- Covers a microtome's 80 mm cutting edge whenever nobody cuts, folds away for cutting, and carries the plunger that ejects used blades.
- Datum: the middle of the edge; s runs down the 45° slope behind it, n out of the slope, y along the edge.
- Blade body: 90 mm wide. On each side a 4 mm shoulder screw, 6 mm long under its head, at s = 35, n = -3. Each also holds a wave washer, 0.7 mm when squeezed, which gives the friction.
- Shut, it rests on the blade's pressure plate at s = 4, n = 1.
- The blade slides out sideways along the slope, below n = 1, with the guard shut.
- Ejector: a 4 mm rod along y at s = 0.3, n = 4.2. Its 2 mm cross finger starts at y = -46 and moves 22 mm toward the blade.
- Must be seen at a glance. Swung with about 3.5 N.
- 300 a year, ethanol and wax.

The guard is a U: a bar over the edge and an arm down each side to the pivots. The bar is 3 mm thick and runs from s = -3 to 4, with a lip that hangs 1.5 mm below the slope line in front of the edge, so a finger cannot reach it from there. It spans 101.8 mm, more than the 80 mm edge.

Each arm is 5.2 mm thick. With the 0.7 mm washer that makes 5.9 mm under a 6 mm shoulder, so the guard turns but stays where it is put. From the bar to just before the pivots the undersides of the arms lie at n = 1, above the blade's way out.

On one end the bar thickens to 6.5 mm and runs on another 7 mm for the ejector. It has a 4.1 mm bore and a slot 24 mm long and 2.1 mm wide, whose ends stop the 2 mm finger after 22 mm.

It is milled from 6061 plate, light enough for friction to hold, and anodised red as a warning that also stands ethanol.

The model, in build123d:

```python
"""Blade guard."""

from build123d import *

UP = (0, 0, 1)
LEFT = (0, 1, 0)
CUT = Mode.SUBTRACT
GUARD_REST = (4, 1)
GUARD_PIVOT = (35, -3)
GUARD_EAR = 4
GUARD_Y = (45.7, 50.9)
GUARD_BACK, GUARD_TOP, GUARD_LIP = -3, 4, (-1, -1.5)  # the lip hangs down in front of the edge
EJECTOR_AT, EJECTOR_BOSS, EJECTOR_TOP, EJECTOR_STROKE = (0.3, -46, 4.2), (-19, -58), 7.5, 22


def at(point, way=UP, across=None):
    """A place whose z points along way."""
    return Location(Plane(point, x_dir=across, z_dir=way))


def block(xs, ys, zs, mode=Mode.ADD, r=0, about=Axis.Z):
    """A box between limits; one number means that far to each side."""
    spans = [sorted(v) if isinstance(v, tuple) else (-v, v) for v in (xs, ys, zs)]
    box = Solid.make_box(*(b - a for a, b in spans), Plane(tuple(a for a, b in spans)))
    add(box.fillet(r, box.edges().filter_by(about)) if r else box, mode=mode)


def rod(places, way, d, length, mode=Mode.ADD):
    add([Solid.make_cylinder(d / 2, length, Plane(p, z_dir=way)) for p in places], mode=mode)


def drill(places, way, d, depth):
    rod(places, way, d, depth, CUT)


def slot(place, length, width, depth, mode=CUT):
    """A round-ended slot or tongue, from a place down its z."""
    with BuildSketch(place) as outline:
        SlotOverall(length, width)
    extrude(outline.sketch, amount=-depth, mode=mode)


def outline(corners, plane=Plane.XY):
    """A face through corners (u, v) or (u, v, fillet); a lone number between two is the radius of an arc."""
    with BuildSketch(plane) as sketch:
        with BuildLine():
            here, radius = corners[0], 0
            for corner in [*corners[1:], corners[0]]:
                if not isinstance(corner, tuple):
                    radius = corner
                    continue
                RadiusArc(here[:2], corner[:2], radius) if radius else Line(here[:2], corner[:2])
                here, radius = corner, 0
        make_face()
        for corner in corners:
            if isinstance(corner, tuple) and len(corner) == 3:
                fillet(sketch.vertices().sort_by_distance((*corner[:2], 0))[0], corner[2])
    return sketch.sketch


def across(corners, half, mode=Mode.ADD, y=0):
    """A side view (x, z), extruded that far to each side of y."""
    extrude(outline(corners, Plane.XZ.offset(-y)), amount=half, both=True, mode=mode)


EJECTOR = at(EJECTOR_AT, (0, -1, 0), UP)  # at its finger, on the guard, whose -y is the machine's left

(s, n), r, (inner, outer), (bar, under) = GUARD_PIVOT, GUARD_EAR, GUARD_Y, GUARD_REST
with BuildPart() as guard:
    across([(GUARD_BACK, GUARD_LIP[1]), GUARD_LIP, (GUARD_LIP[0], under), (s - r, under), (s - r, n), -r, (s, n - r), -r, (s + r, n),
            (s + r, GUARD_TOP), (GUARD_BACK, GUARD_TOP)], outer)
    fillet(guard.edges().filter_by(Axis.Z).group_by(Axis.X)[0].sort_by(Axis.Y)[-1], 1.8)
    block((bar, 60), inner, 10, CUT, r=3.5)
    drill([(s, -outer, n)], LEFT, 4.1, 2 * outer)
    # The ejector's guide
    block((GUARD_BACK, bar), EJECTOR_BOSS, (under, EJECTOR_TOP))
    fillet(guard.edges().filter_by(Axis.Z).sort_by_distance((bar, -outer, under))[0], 3.5)
    with Locations(EJECTOR):
        drill([(0, 0, -EJECTOR_STROKE - 3)], UP, 4.1, 50)
    slot(at((EJECTOR_AT[0], EJECTOR_AT[1] + EJECTOR_STROKE / 2, EJECTOR_TOP), UP, LEFT), EJECTOR_STROKE + 2, 2.1, EJECTOR_TOP - under)

result = guard.part
```
